Between the two upright 25 mm steel sides of a TV stand's top frame, 825 mm apart on their axes, a lower horizontal bar steadies the television. Two brackets with 26 mm hook throats press on it, 100 to 600 mm apart, each with 156 N away from the screen; if their hooks sit unevenly, this bar also takes the weight, 245 N each. It must not yield at 1.5 times these loads, and it never comes out of the frame. A cable panel hangs from it on two straps made for a 25 mm round bar. 20,000 a year.

Hooks and straps both call for a 25 mm round bar, so this is a straight tube with a 1.5 mm wall. It is sawn 813 mm long and coped at both ends to fit the upright sides. Each end stops 6 mm short of the side's axis, so the cope ends in blunt ears that survive welding.

Three 20 × 8 mm oblong holes pass through it from front to back. They also vent the bore, so no separate weld vent is drilled.

The worst case has both brackets near the middle and all the weight on this bar. Taken as simply supported, it sees about 220 MPa beside an oblong, or 330 MPa at 1.5 times the load. S355 holds that; S235 would not.

The model, in CadQuery:

```python
"""Crossbar."""

import cadquery as cq

TUBE = 25
POST_WALL = 1.5  # thicker than the legs' 1.2, as the top frame takes the television's overhang
SIDE_X = 412.5
EAR = 6  # a coped end stops this far from the other tube's axis
OBLONG, OBLONG_X = (20, 8), (-240, -52, 240)

# A tube along x, hollowed for upright tubes at the copes.
tube = (
    cq.Workplane("YZ")
    .workplane(offset=EAR - SIDE_X)
    .circle(TUBE / 2)
    .circle(TUBE / 2 - POST_WALL)
    .extrude(2 * (SIDE_X - EAR))
)
copes = (
    cq.Workplane("XY")
    .pushPoints([(-SIDE_X, 0), (SIDE_X, 0)])
    .circle(TUBE / 2)
    .extrude(TUBE, both=True)
)

oblong_holes = (
    cq.Workplane("XZ")
    .pushPoints([(x, 0) for x in OBLONG_X])
    .slot2D(*OBLONG)
    .extrude(TUBE, both=True)
)

result = tube.cut(copes).cut(oblong_holes)
```
